This core carries the magnets of a ten-pole servo rotor on its shaft and closes the magnetic path behind them.

Requirements, from the shaft's axis and the front end:
- Shaft: seat 34.04 mm, 52 long, ending on a collar at the front. The core must grip it without a key.
- Magnets: ten, evenly spaced, 52 long, 21 wide and 4 thick in the middle, 29 g each. Their undersides are flat and their tops curve at radius 39. They are bonded on and then banded.
- Torque: 21.5 N m peak.
- Speed: up to 3,000 rpm.
- Temperature: up to about 100 °C.
- Quantity: 3,000 a year.

Flat magnets need flat seats, so the outside is a ten-sided prism, 70 mm across its flats, which puts the magnets' tops at radius 39. It is turned from S355 bar, then milled on the flats and ground in the bore.

Solid steel is enough, because the magnets' field stands still in the rotor; stacked sheets would add work for little gain. There are 18 mm of steel between bore and flats. Each magnet's flux splits both ways, so this ring carries only half of a 21 mm wide pole.

The bore is 34, which leaves 0.04 of interference on the shaft. That holds about 1,000 N m.

The corners are turned down to 73 mm, so each flat is 20.7 wide. The glue sees little: at peak 21.5 / 0.035 / 10 = 61 N sideways per magnet, and about 106 N outwards at top speed, over some 1,070 mm². The ends have 0.5 chamfers, which start the shaft.

The model, in build123d:

```python
"""Rotor core."""

from build123d import *

LEAD_IN = 0.5
SHEETS, SHEET_T = 104, 0.5
STACK_L = SHEETS * SHEET_T
POLES, CORE_FLAT_R, CORE_D, CORE_BORE = 10, 35, 73, 34


def contour(points, bore=False):
    """The (radius, z) corners of a turned contour, with its chamfers worked in."""
    line = [Vector(p[0] / 2, p[1]) for p in points]
    face = Vector(1 if bore else -1, 0)
    around = [line[0] + face, *line, line[-1] + face]
    corners = []
    for before, corner, after, (_, _, *edge) in zip(around, line, around[2:], points):
        corners += [corner + (v - corner).normalized() * edge[0] for v in (before, after)] if edge else [corner]
    return [(c.X, c.Y) for c in corners]


def section(outside, bore=None, radius=0):
    """The half section of a turned shape, to revolve about z; radius rounds all its corners."""
    bore = bore or [(0, outside[0][1]), (0, outside[-1][1])]
    corners = list(dict.fromkeys(contour(outside) + contour(bore, True)[::-1]))
    with BuildSketch(Plane.XZ) as half:
        with BuildLine():
            Polyline(*corners, close=True)
        make_face()
        if radius:
            fillet(half.vertices(), radius)
    return half.sketch


def tube(bore, outside, length, edge=0):
    """The half section of a plain ring."""
    broken = (edge,) if edge else ()
    return section([(outside, 0, *broken), (outside, length, *broken)], [(bore, 0, *broken), (bore, length, *broken)])


with BuildPart() as core:
    with BuildSketch():
        RegularPolygon(CORE_FLAT_R, POLES, major_radius=False, rotation=180 / POLES)
    extrude(amount=STACK_L)
    revolve(tube(CORE_BORE, CORE_D, STACK_L, LEAD_IN), Axis.Z, mode=Mode.INTERSECT)

result = core.part
```
